A fork truck's load wheel turns on a fixed axle. Something must hold the wheel's inner bearing at its distance from the chassis plate while an end screw pulls the whole row tight.

- Distance from plate face to the bearing's inner ring: 129.5 mm.
- Axle between them: 39.98 mm diameter; it is pushed through during assembly.
- Bearing 6308, bore 40 mm. Only its inner ring may be touched; stay under 52 mm diameter.
- Hole in the chassis plate: 35 mm.
- Clamping force from an M12 screw: about 40 kN.
- Dry floor, some dust.
- 120 needed in a year.

The part is a plain sleeve, parted from steel tube and faced to 129.5 mm. Its length sets the wheel's place, so the two end faces are the ones that matter.

An outside diameter of 50 mm stays on the bearing's inner ring and clear of its seal. The bore is 41 mm, 1 mm over the axle, so the axle slides through without having to find a close fit; the bearings do the centring.

The ring's section is π/4 x (50² - 41²) = 643 mm². At 40 kN that gives 62 MPa, which S235 carries easily, and the chassis plate sees the same pressure under the sleeve's end.

The model, in build123d:

```python
"""Axle spacer."""

from functools import cache
from build123d import *

WEB_T = 25
WHEEL_W = 100
LOAD_X = 420
WHEEL_BEARING, BEARING_SINK = (40, 90, 23), 1.5  # 6308
SPACER_D = 50
BEARING_X = [LOAD_X - WHEEL_W / 2 + BEARING_SINK, LOAD_X + WHEEL_W / 2 - BEARING_SINK - WHEEL_BEARING[2]]
OUTER_X = 215
MAST_SHIM = 2
MAST_CHEEK_X = OUTER_X + MAST_SHIM
CUT = Mode.SUBTRACT


@cache
def sleeve(bore_d, outer_d, length, edge=0.0):
    """A plain ring on z = 0."""
    with BuildPart() as p:
        with BuildSketch():
            Circle(outer_d / 2)
            Circle(bore_d / 2, mode=CUT)
        extrude(amount=length)
        if edge:
            chamfer(p.edges().filter_by(GeomType.CIRCLE), edge)
    return p.part


@cache
def make_axle_spacer():
    return sleeve(WHEEL_BEARING[0] + 1, SPACER_D, BEARING_X[0] - MAST_CHEEK_X - WEB_T)


result = make_axle_spacer()
```
